- Closes the top of a driverless truck's body and is the foot of a hoop with laser and lamps, under 20 kg in all.
- Datum: x from the middle, y from the nose, z from the floor.
- It lies on a top plate at z 1,896, 12 thick, and spans two side walls whose outer faces are at x ±426. The body is a weldment, and both sides are painted.
- It begins behind a plastic cover that ends at y 402, and ends on the rear wall, whose outer face is at y 610. Against that wall stands a plate of the mast, across x ±238 and up to z 1,968.
- Hoop posts: box tubes 50 x 80 with 3 mm walls, the 80 along y, centred at x ±396, y 535, joined for good. Cables rise into them through 56 x 28 grommets in the top plate at x ±391.
- A console's flange lies on its front edge, with M6 screws at x ±80, y 422 that go on into the top plate.
- The lift motor reaches forward from the mast through the hoop, to y 165. Its lowest point is at z 2,098. The housing under its gearbox hangs over the roof's rear edge: it reaches to y 571, and its underside is at z 1,960.
- Roof and hoop must come off together. 150 a year.

The posts are welded on, so the roof is steel: 4 mm S235, laser-cut and folded into a shallow channel 864 wide and 204 long.

Its two lips reach down to z 1,865. They cover the joint with the side walls and stiffen the sheet. Each clears its wall by 2 mm, which takes up the weldment's tolerance and two coats of paint.

The rear edge has the same gap: it ends at y 608, 2 mm short of the mast's plate. Flush with the rear wall at y 610, it would touch that plate, with nothing left for tolerance or paint.

Six M8 screws hold it to the top plate. Four sit in line with the posts, 15 mm beyond the tubes' ends, so the hoop's pull goes almost straight into a screw; two more at x ±240 hold the rear edge down. All are reached from above. The console comes off first, as its flange lies on the roof, and the hoop's cables are unplugged and drawn up out of the top plate. Roof and hoop then come off as one: up by 40 mm and forward, since a straight lift would meet the lift's housing after 60 mm, and then its motor.

The cable slots are 60 x 32, 2 mm larger all round than the grommets below. They stay inside the tubes' hollow, so the weld runs round the post unbroken.

The model, in FreeCAD:

```python
"""Roof."""

import FreeCAD as App
import Part
from FreeCAD import Vector

SHEET = 2
STRIP = 4
BEND_R = 4
HALF, LENGTH, HEIGHT = 430, 610, 1900
INNER = HALF - STRIP
ROOF_Y = 404
ROOF_LIP = 1865
ROOF_GAP = 2  # from each lip to its side frame and from the rear edge to the mast's plate, for the weldment's tolerance and both coats
ROOF_END = LENGTH - ROOF_GAP
HOOP_Y = 535
HOOP_X = 396
ROOF_WAY = (56, 28)
CLEARANCE = {3: 3.4, 4: 4.5, 5: 5.5, 6: 6.6, 8: 9, 10: 11, 12: 13.5, 16: 17.5}
SIDES = (1, -1)


class Screws:
    """Like screws of one joint. Each place is the face under the head, with the shank toward -z."""

    def __init__(self, d, length, places):
        self.d = d
        self.length = length
        self.places = places


def other_side(place):
    return Vector(-place.x, place.y, place.z)


def both_sides(places):
    return places + [other_side(place) for place in places]


CONSOLE_SCREWS = Screws(6, 16, both_sides([Vector(80, ROOF_Y + 18, HEIGHT + SHEET)]))
ROOF_SCREWS = Screws(8, 16, both_sides([Vector(HOOP_X, HOOP_Y + s * 55, HEIGHT) for s in SIDES] + [Vector(240, 580, HEIGHT)]))


def block(half, top, radius):
    """Block over the roof's length, from the lips' lower edges up, with its two long top edges rounded."""
    box = Part.makeBox(2 * half, ROOF_END - ROOF_Y, top - ROOF_LIP, Vector(-half, ROOF_Y, ROOF_LIP))
    edges = [e for e in box.Edges if e.BoundBox.ZMin > top - 0.01 and e.BoundBox.XLength < 0.01]
    return box.makeFillet(radius, edges)


def slot(x, y, length, width):
    """Slot along y through the top sheet."""
    r, h, z = width / 2, (length - width) / 2, HEIGHT - STRIP
    a, b = Vector(x + r, y - h, z), Vector(x + r, y + h, z)
    c, d = Vector(x - r, y + h, z), Vector(x - r, y - h, z)
    wire = Part.Wire([
        Part.LineSegment(a, b).toShape(),
        Part.Arc(b, Vector(x, y + h + r, z), c).toShape(),
        Part.LineSegment(c, d).toShape(),
        Part.Arc(d, Vector(x, y - h - r, z), a).toShape(),
    ])
    return Part.Face(wire).extrude(Vector(0, 0, STRIP))


def drill(shape, places, d, depth):
    for place in places:
        shape = shape.cut(Part.makeCylinder(d / 2, depth, place, Vector(0, 0, -1)))
    return shape


def clear(shape, *joints):
    for screws in joints:
        shape = drill(shape, screws.places, CLEARANCE[screws.d], screws.length)
    return shape


x = INNER + ROOF_GAP
part = block(x + STRIP, HEIGHT, BEND_R + STRIP).cut(block(x, HEIGHT - STRIP, BEND_R))
for s in SIDES:
    part = part.cut(slot(s * (HOOP_X - 5), HOOP_Y, ROOF_WAY[0] + 4, ROOF_WAY[1] + 4))  # cables into the hoop
part = clear(part, ROOF_SCREWS, CONSOLE_SCREWS)

result = part
Part.show(result)
```
